Please design the stop that keeps an eccentric sleeve from sliding out of a rotary table's head. The sleeve carries the dividing worm, and a quarter turn by hand swings the worm out of mesh. The stop stands still while the sleeve turns.

All radii are from the sleeve's axis. The sleeve is steel, in one piece, and slides endways through a 62 mm tunnel into a 42 mm bore. Near its inner end it has a groove 14 mm wide with its floor at radius 17 mm. Your part must go in with the sleeve. Afterwards a screw with a 7.4 mm plain tip comes through the bore's wall from below, square to the axis but 3.5 mm to one side of it, and reaches about 3 mm into your part. A threaded ring on the sleeve's outer end bears on the head and takes up the sleeve's end play.

Worst push along the axis is 2.8 kN, from a cut taken with the platen clamps slack. There is grease around it, and some wear dust. Quantity: 40 a year.

A closed ring could not get into the groove of a one-piece sleeve. Half a ring can: it is laid in from the side, stuck in place with grease for the way through the tunnel, and the bore then keeps it there.

I turn a full ring from CuAl10 tube, drill it and mill it down to the half. Bronze slides on the steel groove without seizing, and this grade is strong enough for the screw's tip. That tip presses on about 7.4 × 3 mm, so 2.8 kN gives some 125 N/mm². On the groove's side the same force can't spread round the whole half, because the screw holds it at one place. Most of it passes through the 3.2 mm of bronze beside the hole and bears on about 14 × 3.2 mm, or some 63 N/mm². The bronze stands that too.

The outside is 41.8 mm, the inside 34.2 mm and the width 13.9 mm. That leaves 0.1 mm radially inside and out and 0.1 mm endways, so the sleeve turns freely. The screw's tip has another 0.1 mm in its hole, so the stop alone would leave the sleeve 0.2 mm of end play; the threaded ring takes that up.

The 7.5 mm hole sits 3.5 mm off the middle to match the screw, so the shoe fits only one way round.

CAD program (build123d, mm):

```python
"""Retaining shoe. A half ring in the groove near the eccentric sleeve's inner end; one of its end faces keeps the sleeve from sliding out. z runs along the sleeve's axis from the middle of the shoe's width, and -Y is down, where the screw comes in."""

import math
from build123d import *

def lead_angle(module, worm_d, starts=1):
    return math.degrees(math.asin(module * starts / worm_d))


def pitch_radius(module, teeth, helix):
    return module * teeth / 2 / math.cos(math.radians(helix))


SLIP = 0.1  # play of a ring that is pushed on by hand
RETAINER_AT = (-55, -203)
WHEEL_TEETH = 120  # of the wheel that the worm drives
WHEEL_M = 3
WHEEL_SHIFT = -0.7
WORM_D = 38
WHEEL_HELIX = lead_angle(WHEEL_M, WORM_D)
WHEEL_R = pitch_radius(WHEEL_M, WHEEL_TEETH, WHEEL_HELIX) + WHEEL_SHIFT * WHEEL_M
THROW = 6
THROW_ANGLE = 70
THROW_Y = THROW * math.cos(math.radians(THROW_ANGLE))
SLEEVE_Y = -WHEEL_R - WORM_D / 2 - THROW_Y
PILOT_D = 42
RETAINER_GROOVE_R, RETAINER_GROOVE_W, DOG_D = 17, 14, 7.5
DOWN = (Align.CENTER, Align.CENTER, Align.MAX)
Y = Vector(0, 1, 0)


def facing(origin, z, x=None):
    """A place whose z points along z."""
    return Plane(origin, x_dir=x, z_dir=z).location


DOG_HOLE = facing((RETAINER_AT[1] - SLEEVE_Y, -PILOT_D / 2, 0), -Y)


def turn(*corners, mode=Mode.ADD):
    """Revolves a section of (radius, z) or (radius, z, corner radius) about z."""
    revolve(Plane.XZ * outline(*corners), Axis.Z, mode=mode)


def outline(*corners):
    """A face through (u, v) or (u, v, corner radius)."""
    with BuildSketch(mode=Mode.PRIVATE) as sketch:
        with BuildLine():
            Polyline([c[:2] for c in corners], close=True)
        make_face()
        for c in corners:
            if len(c) == 3:
                fillet(sketch.vertices().sort_by_distance((*c[:2], 0))[0], c[2])
    return sketch.sketch


def ring(outer, inner, z0, z1, edge=0.5):
    """A turned ring or, with no bore, a rod; its outer edges are broken."""
    r = outer / 2
    turn((inner / 2, z0), (r - edge, z0), (r, z0 + edge), (r, z1 - edge), (r - edge, z1), (inner / 2, z1))


def bore_through(d, z0, z1, edge=0.5):
    """A bore along z with both mouths broken."""
    r = d / 2
    turn((0, z0), (r + edge, z0), (r, z0 + edge), (r, z1 - edge), (r + edge, z1), (0, z1), mode=Mode.SUBTRACT)


def drill(places, d, depth, above=0):
    """Holes that run down the z of each place, from above over it."""
    with Locations(*[place * Pos(0, 0, above) for place in places]):
        Cylinder(d / 2, depth + above, align=DOWN, mode=Mode.SUBTRACT)


half = (RETAINER_GROOVE_W - SLIP) / 2
with BuildPart() as shoe:
    ring(PILOT_D - 2 * SLIP, 0, -half, half, 0.3)
    bore_through(2 * (RETAINER_GROOVE_R + SLIP), -half, half, 0.3)
    split(bisect_by=Plane.XZ)
    drill([DOG_HOLE], DOG_D, PILOT_D / 2)

result = shoe.part
```
